Two rollers of a pool robot turn on one fixed axle, on plastic bushes of 8 mm bore. From the machine's centreline, where a strut supports the axle, the outer bushes are centred at 196.5 mm on each side, and the end seats span 202.4 to 221 mm on the left and 209.4 to 228 mm on the right. Belt and track can pull an outer bush with 350 N; the axle must stay put endways, may stand 3.8 mm at most beyond the seats' outer faces, lies in chlorinated or salt water, and is needed 40,000 times a year.

The bushes set the diameter at 8 mm, so I check that it is enough. The worst lever is on the right, 13 mm from bush to seat: 350 N x 13 mm = 4.6 N m at most, or about 91 MPa in an 8 mm bar. Stainless 316 carries that and suits pool water. Bright bar is already smooth and true enough to be the running surface, so only the ends are machined.

The seats' outer faces are 449 mm apart. Grooves 7 mm in diameter and 1 mm wide take standard clips, with 0.4 mm of play at each end so that the clips never clamp the side plates. The bar is 455 mm long and stands 3 mm beyond each seat, inside the 3.8 mm allowed. Both ends have 0.5 mm chamfers, which lead them through the bushes.

The model, in FreeCAD:

```python
"""Axle, built along z about its own middle, which lies 3.5 mm to the right of the machine's centreline."""

import FreeCAD as App
import Part
from FreeCAD import Vector

AXLE_D = 8
PLATE_X = {-1: 206, 1: 213}  # inner rim of the left and of the right side plate
HUB_FLOOR = 15

AXLE_PLAY = 0.4  # under each clip
AXLE_CLIP = (PLATE_X[-1] + PLATE_X[1]) / 2 + HUB_FLOOR + AXLE_PLAY  # from the axle's middle
AXLE_GROOVE, AXLE_HALF, AXLE_CHAMFER = (7, 1), AXLE_CLIP + 2.6, 0.5

axle = Part.makeCylinder(AXLE_D / 2, 2 * AXLE_HALF, Vector(0, 0, -AXLE_HALF))
axle = axle.makeChamfer(AXLE_CHAMFER, [e for e in axle.Edges if isinstance(e.Curve, Part.Circle)])
for s in (-1, 1):  # grooves for DIN 6799 clips
    z0, z1 = s * AXLE_CLIP, s * (AXLE_CLIP + AXLE_GROOVE[1])
    base = Vector(0, 0, min(z0, z1))
    ring = Part.makeCylinder(AXLE_D, AXLE_GROOVE[1], base)
    ring = ring.cut(Part.makeCylinder(AXLE_GROOVE[0] / 2, AXLE_GROOVE[1], base))
    axle = axle.cut(ring)

result = axle
Part.show(result)
```
